- Carries the foot of an open book, and two swivelling page arms on its front edge.
- Datum: the backing board's front face, at mid-width, 8.5 mm above the board's foot.
- The backing board is 9 mm thick and 300 mm wide, with countersunk 3.3 mm holes at datum height, at 0 and 60 mm either side. The ledge must not reach below its foot.
- Books are up to 50 mm thick, mostly opened near the middle. The arms pass only stacks thinner than the ledge is deep, and press more lightly the further out they start.
- Arm pivots: at datum height, 114 mm either side. Each has a 12 x 1 mm washer that needs firm ground, a tail 4.25 mm over its knurl reaching 5 mm past the washer, and a 2.5 mm screw reaching 21 mm past it.
- Edge tape, 1 mm, on front and ends.
- Load: 30 N, at worst on the front edge.
- 10,000 a year, wiped damp.

Half of a 50 mm book is 25 mm, so I make the ledge 29 mm deep with its tape. More depth would pass thicker stacks but make the arms press more lightly.

It is wood-faced MDF, 15 mm thick, which leaves 1.4 mm above and below each washer's spot face. The board is 28 x 260 mm before taping, with round front corners for the tape.

Three 3 x 30 screws come through the backing board into 2.1 mm pilots in the middle of the rear edge. With 30 N at the front they share 30 x 29 / 7.5 = 116 N, or 39 N each.

The pivot seats are bored after taping. A 12.2 mm spot face goes 1.2 mm deep, through the tape, so the washer lies on the board itself, all but its outer 1.6 mm. There the corner already curves away and up to 0.4 mm of tape stays under the washer, glued down and too thin to give noticeably. Behind it a 4 mm hole grips the knurled tail, and a 1.8 mm pilot takes the screw.

The part in CadQuery (millimetres):

```python
"""Ledge. The origin is at the top of its rear edge, 7.5 mm above the brief's datum; X points to the front, Z up the backing board."""

import cadquery as cq

BAND_T = 1
LEDGE_D, LEDGE_W, LEDGE_T, LEDGE_R = 29, 262, 15, 15
PILOT_D = 2.1
EDGE_PILOT = 23
LEDGE_SCREW_YS = (-60, 0, 60)
PIVOT_PILOT_D = 1.8
PIVOT_Y = 114
SEAT_D, SEAT_DEEP, SPOT_D, SPOT_DEEP = 4, 7, 12.2, 1.2  # for the tail and for the washer
LEDGE_PILOTS = [(y, -LEDGE_T / 2) for y in LEDGE_SCREW_YS]
PIVOT_HOLES = [(y, -LEDGE_T / 2) for y in (-PIVOT_Y, PIVOT_Y)]

# A board's shape: square at x = 0, with two round corners at the far end.
board = (
    cq.Workplane("XY", origin=(0, 0, -LEDGE_T))
    .box(LEDGE_D - BAND_T, LEDGE_W - 2 * BAND_T, LEDGE_T, centered=(False, True, False))
    .edges("|Z and >X")
    .fillet(LEDGE_R - BAND_T)
)

pilots = cq.Workplane("YZ").pushPoints(LEDGE_PILOTS).circle(PILOT_D / 2).extrude(EDGE_PILOT)
board = board.cut(pilots)

board = (
    board.copyWorkplane(cq.Workplane("YZ", origin=(LEDGE_D, 0, 0)))
    .pushPoints(PIVOT_HOLES)
    .cboreHole(SEAT_D, SPOT_D, SPOT_DEEP, SEAT_DEEP)
    .pushPoints(PIVOT_HOLES)
    .hole(PIVOT_PILOT_D, EDGE_PILOT)
)

result = board
```
